The pod houses a mower's keypad board and guides its stop button, in rain and sun.

In mm: x from the rear axle, y from the centre line, z from the ground.
- Foot: on foam, at z = 179.
- Board: x -208 to -99, y ±41, top at 198.3, with a 15.2 hole round the button. 3.5 mm thread-forming screws rise through it at (-200, ±35) and (-105, ±35).
- Button at x = -174: cap 45 across, skirt at z = 215, travel 2.5; 9 mm stem, drafted, down to 188. Its return spring, 18 outside and 15.8 inside, stands on the pod round the stem, from z = 212.5 to 222.5. A 14 mm rubber washer on the stem's end stops against the pod at 188 and keeps the rain out. Palm load 150 N; a press on the rim must not jam it.
- Glued panel, 1.2 thick, underside at 219.8.
- Touch coils, 10 across, reach the panel at (-143, ±27.5) and (-119, ±27.5).
- Light pipes, 3 mm, heads 3.8 x 1.5, at (-119, 0) and (-141, ±8).
- Rain pins, 2.5 mm, with O-rings of 1.5 cord, at (-204.5, ±4).
- 12,000 a year.

One ASA moulding does all of this, since every feature can lie along one draw except a drain outlet, which takes a slide.

The shell is 121 x 96 mm with 3.2 mm walls, flared by 1 mm at the foot. A 3 mm rim frames the panel, and four notches let water off it.

The button sits in a well with its floor at z = 212.5. A palm's 150 N lands beside the well's wall, so the floor hardly bends. The stem's guide is 31.5 mm long with 0.15 play a side. At a friction of 0.3, a press on the rim jams only guides shorter than 2 x 0.3 x 22.5 = 13.5 mm. The guide's tube passes through the board's hole.

Rain leaves the well by a 4 mm gutter through the right side. Each rain pin has a 4.9 mm gland that the panel closes. Holes of 14 mm let the touch coils reach the panel, and four bosses take the screws.

The part in FreeCAD (millimetres):

```python
"""Pod."""

import math
import FreeCAD as App
import Part
from FreeCAD import Vector

WALL = 3.2
DRAFT = math.tan(math.radians(1))
RIB_DRAFT = math.tan(math.radians(0.6))
PCB = 1.6
BIG, SMALL = 4.2, 3.5  # the two thread-forming screws
PILOT = {BIG: 3.3, SMALL: 2.75}
BOSS = {BIG: 8.4, SMALL: 7.0}


def pairs(*spots):
    """Each place on the left and on the right."""
    return [(x, side * y) for x, y in spots for side in (-1, 1)]


def oblong(x0, x1, y0, y1, r):
    return [(x0, y0, r), (x1, y0, r), (x1, y1, r), (x0, y1, r)]


POD = oblong(-213, -92, -48, 48, 17)
ROOF_Z = 177
POD_GASKET_GAP = 2
POD_Z = ROOF_Z + POD_GASKET_GAP
POD_TOP = 221.5
PANEL_Z = 219.8
POD_FLARE, POD_RIM = 1.0, 3.0
POD_SCREWS = pairs((-200, 35), (-105, 35))
KEYS = pairs((-143, 27.5), (-119, 27.5))
LAMPS = [(-119, 0), *pairs((-141, 8))]
PIPE_D = 3
PIPE_HEAD_D = 3.8
PIPE_HEAD_T = 1.5
RAIN_X, RAIN_Y, RAIN_D = -204.5, 4, 2.5
RAIN_PINS = pairs((RAIN_X, RAIN_Y))
RAIN_GLAND_D = 4.9
RAIN_GLAND_H = 2
SEAT_R = 3
SEAT_Z = 212.5
STOP_X = -174
STOP_D = 45
STOP_FLOOR, STOP_GUIDE, STOP_FOOT = 212.5, 7, 188  # the guide is 31.5 long, so a press on the cap's rim neither cocks nor locks the stem
STOP_STEM = 9
STOP_PLAY = 0.15
STOP_TUBE_R = 6.7
STOP_SEAL_T = 1
PLUNGER_FREE = 11.2
PLUNGER_HELD = 1.5
PLUNGER_Z = STOP_FOOT - STOP_SEAL_T
KEY_BOARD_Z = PLUNGER_Z + PLUNGER_FREE - PLUNGER_HELD
DRAIN_W, DRAIN_H, DRAIN_END = 4, 2.5, 44.4  # rain leaves the button's well through the pod's right side


def outline(corners, inset=0.0, z=0.0):
    """A closed wire around an oblong's corners (x, y, radius), counter-clockwise, moved in by inset."""
    (x0, y0, r), (x1, y1, _) = corners[0], corners[2]
    x0, y0, x1, y1 = x0 + inset, y0 + inset, x1 - inset, y1 - inset
    if not r:
        return Part.makePolygon([Vector(x, y, z) for x, y in ((x0, y0), (x1, y0), (x1, y1), (x0, y1), (x0, y0))])
    r = max(r - inset, 0.6)
    k = r * (1 - math.sqrt(0.5))
    bends = [
        (Vector(x0, y0 + r, z), Vector(x0 + k, y0 + k, z), Vector(x0 + r, y0, z)),
        (Vector(x1 - r, y0, z), Vector(x1 - k, y0 + k, z), Vector(x1, y0 + r, z)),
        (Vector(x1, y1 - r, z), Vector(x1 - k, y1 - k, z), Vector(x1 - r, y1, z)),
        (Vector(x0 + r, y1, z), Vector(x0 + k, y1 - k, z), Vector(x0, y1 - r, z)),
    ]
    edges = []
    for bend, following in zip(bends, bends[1:] + bends[:1]):
        edges.append(Part.Arc(*bend).toShape())
        edges.append(Part.LineSegment(bend[-1], following[0]).toShape())
    return Part.Wire(edges)


def prism(corners, *levels):
    """The outline lofted through levels (height, inset): a drafted body."""
    return Part.makeLoft([outline(corners, inset, z) for z, inset in levels], True, True)


def taper(r, z0, z1, slope=DRAFT):
    """A round post of radius r at z1 that widens toward z0."""
    (low, r_low), (high, r_high) = sorted([(z0, r + abs(z1 - z0) * slope), (z1, r)])
    return Part.makeCone(r_low, r_high, high - low, Vector(0, 0, low))


def rod(r, z0, z1):
    return Part.makeCylinder(r, z1 - z0, Vector(0, 0, z0))


def rib(x0, x1, y0, y1, root, tip):
    """A drafted rib, of these sizes at its tip."""
    return prism(oblong(x0, x1, y0, y1, 0), (root, -abs(tip - root) * RIB_DRAFT), (tip, 0))


def boss(screw, root, tip):
    return taper(BOSS[screw] / 2, root, tip, RIB_DRAFT)


def pilot(screw, mouth, end):
    """The cored hole of a thread-forming screw, going up from its mouth, with its lead-in."""
    r = PILOT[screw] / 2 + 0.05
    lead_in = Part.makeCone(r + 0.5, r, 0.6, Vector(0, 0, mouth))
    core = Part.makeCone(r, r - (end - mouth) * RIB_DRAFT, end - mouth - 0.6, Vector(0, 0, mouth + 0.6))
    return rod(r + 0.5, mouth - 1, mouth).multiFuse([lead_in, core])


def pod_room(w):
    return prism(POD, (POD_Z - 1, w - POD_FLARE), (PANEL_Z - w, w - 0.1))


def stop_well():
    return Part.makeCone(STOP_D / 2 + 0.5, STOP_D / 2 + 0.7, POD_TOP + 1 - STOP_FLOOR, Vector(0, 0, STOP_FLOOR))


def drain_outlet(end):
    mouth = oblong(STOP_X - DRAIN_W / 2 + 0.2, STOP_X + DRAIN_W / 2 - 0.2, STOP_FLOOR + 0.1, STOP_FLOOR + DRAIN_H, 0.8)
    outlet = prism(mouth, (1 - DRAIN_END, 0), (-end, (DRAIN_END - end) * RIB_DRAFT))
    return outlet.rotated(Vector(0, 0, 0), Vector(1, 0, 0), 90)  # drawn in x and z, height toward -y


def at(spots, *shapes):
    """A copy of each shape at each spot."""
    return [shape.translated(Vector(*spot)) for spot in spots for shape in shapes]


def quarter_turn(shape):
    """Turned about z, so that the seam of a round shape lies toward +y, in the drain."""
    return shape.rotated(Vector(0, 0, 0), Vector(0, 0, 1), 90)


pod = prism(POD, (POD_Z, -POD_FLARE), (POD_TOP - 1, 0), (POD_TOP, 0.8))
pod = pod.cut([pod_room(WALL), prism(POD, (PANEL_Z, POD_RIM), (POD_TOP + 1, POD_RIM - 0.1))])

# drain notches in the rim
notches = [(x, y, POD_TOP) for x, y in pairs((POD[0][0] + 1, 28.5), (POD[1][0] - 1, 28.5))]
pod = pod.cut(at(notches, Part.makeBox(6, 2, 2, Vector(-3, -1, -1))))

# the stop button's well and guide
stop = [(STOP_X, 0)]
pod = pod.multiFuse(at(
    stop,
    quarter_turn(taper(STOP_D / 2 + 2.7, PANEL_Z - 1, STOP_FLOOR - 2.5)),
    rib(-DRAIN_W / 2 - 2.3, DRAIN_W / 2 + 2.3, STOP_D / 2, DRAIN_END + 2, PANEL_Z - 1, STOP_FLOOR - 2.5),
))
pod = pod.cut(at(
    stop,
    quarter_turn(stop_well()),
    rib(-DRAIN_W / 2, DRAIN_W / 2, STOP_D / 2 - 2, DRAIN_END, POD_TOP + 1, STOP_FLOOR),
))
pod = pod.multiFuse(at(
    stop,
    taper(STOP_TUBE_R + 0.3, STOP_FLOOR - 1, STOP_FLOOR + STOP_GUIDE),
    taper(STOP_TUBE_R, STOP_FLOOR - 1, STOP_FOOT),
))
pod = pod.cut(at(stop, taper(STOP_STEM / 2 + STOP_PLAY, STOP_FLOOR + STOP_GUIDE + 1, STOP_FOOT, RIB_DRAFT)))

pod = pod.multiFuse(at(POD_SCREWS, boss(SMALL, PANEL_Z - 1, KEY_BOARD_Z + PCB)))
pod = pod.cut(at(POD_SCREWS, pilot(SMALL, KEY_BOARD_Z + PCB, PANEL_Z - 2.5)))

pod = pod.multiFuse(at(LAMPS + RAIN_PINS, taper(SEAT_R, PANEL_Z - 1, SEAT_Z)))
# the pipes' heads lie sunk under the panel
pod = pod.cut(at(
    LAMPS,
    rod(PIPE_D / 2, SEAT_Z - 1, PANEL_Z),
    rod(PIPE_HEAD_D / 2 + 0.2, PANEL_Z - PIPE_HEAD_T, PANEL_Z + 1),
))
# the panel closes the glands of the O-rings
pod = pod.cut(at(
    RAIN_PINS,
    rod(RAIN_D / 2, SEAT_Z - 1, PANEL_Z),
    rod(RAIN_GLAND_D / 2, PANEL_Z - RAIN_GLAND_H, PANEL_Z + 1),
))
pod = pod.cut(at(KEYS, rod(7, PANEL_Z - 4, PANEL_Z + 1)))
pod = pod.cut(drain_outlet(POD[2][1] + 2))

result = pod.removeSplitter()
Part.show(result)
```
